Wanted: the small pulley of a V-belt drive between a robot's weapon motor and its blade, one a year.

The belt is a cogged Z section, 10 x 6 mm, which shouldn't bend round less than a 40 mm datum diameter. The large pulley has a datum diameter of 105 mm, and we want the highest reduction that this allows.

The motor's shaft points down: 10 mm in diameter, with a 3 x 3 x 10 mm key that stands 1.2 mm proud. A 14 mm collar on the shaft is the upper stop. The shaft ends 14 mm below the collar. Its circlip groove has its upper side 2 mm above that end; the 1 mm circlip is about 16 mm across its lugs. The blade sweeps 12 mm below the shaft's end, so nothing may stick out.

Speed is 8,000 rpm. The belt slips when the motor side reaches 2.3 N m.

The belt's smallest datum diameter, 40 mm, gives the highest reduction: 105 / 40 = 2.6. The rim is then 44 mm across.

The groove follows ISO 4183: 34°, 8.5 mm wide at the datum and 7 mm deep below it. The belt reaches only 4 mm below, so it wedges on the flanks and never touches the bottom.

The pulley is 14 mm wide and fills the shaft from collar to end. A recess 18 mm across and 2 mm deep hides the circlip with its lugs, so nothing reaches towards the blade.

At 2.3 N m the key pushes with 460 N, about 55 MPa on its flank, which suits C45 steel. Groove and bore are turned in one chucking, so that the belt runs true at 8,000 rpm. The keyway is broached to 6.4 mm from the axis.

The model, in build123d:

```python
"""Motor pulley."""

import math
from build123d import *

LEAD_IN = 0.5
SMALL_KEY_W = 3
SMALL_KEYWAY = 6.4
PULLEY_W = 14
SMALL_PITCH_D = 40
DATUM_W = 8.5
ABOVE_DATUM = 2
BELOW_DATUM = 7
SMALL_GROOVE_ANGLE = 34
MOTOR_SHAFT_D = 10
PULLEY_RECESS_D, PULLEY_RECESS = 18, 2
UPWARD = (Align.CENTER, Align.CENTER, Align.MIN)
CUT = Mode.SUBTRACT


def tan(degrees):
    return math.tan(math.radians(degrees))


def round_bar(d, z0, z1, mode=Mode.ADD):
    """A cylinder from z0 to z1, at the current locations."""
    with Locations((0, 0, z0)):
        Cylinder(d / 2, z1 - z0, align=UPWARD, mode=mode)


def rims(builder, *circles):
    """The circular edges with the given (diameter, height)."""
    return [e for e in builder.edges().filter_by(GeomType.CIRCLE)
            if any(abs(2 * e.radius - d) < 1e-3 and abs(e.arc_center.Z - z) < 1e-3 for d, z in circles)]


def v_width(angle, above):
    """The width of a Z groove at a height above its datum circle."""
    return DATUM_W + 2 * above * tan(angle / 2)


def v_section(pitch_d, angle, below=BELOW_DATUM):
    """The section of a Z groove, or of the belt in it, in the XZ plane about z = 0."""
    half = [(pitch_d / 2 + above, v_width(angle, above) / 2) for above in (-below, ABOVE_DATUM)]
    return Plane.XZ * Face(Wire.make_polygon([(r, -z) for r, z in half] + half[::-1]))


rim_d = SMALL_PITCH_D + 2 * ABOVE_DATUM
with BuildPart() as pulley:
    round_bar(rim_d, 0, PULLEY_W)
    round_bar(MOTOR_SHAFT_D, 0, PULLEY_W, CUT)  # H7
    round_bar(PULLEY_RECESS_D, 0, PULLEY_RECESS, CUT)
    chamfer(rims(pulley, (rim_d, 0), (rim_d, PULLEY_W), (MOTOR_SHAFT_D, PULLEY_W)), LEAD_IN)
    revolve(Pos(0, 0, PULLEY_W / 2) * v_section(SMALL_PITCH_D, SMALL_GROOVE_ANGLE), Axis.Z, mode=CUT)
    with BuildSketch():
        Rectangle(SMALL_KEYWAY, SMALL_KEY_W, align=(Align.MIN, Align.CENTER))
    extrude(amount=PULLEY_W, mode=CUT)

result = pulley.part
```
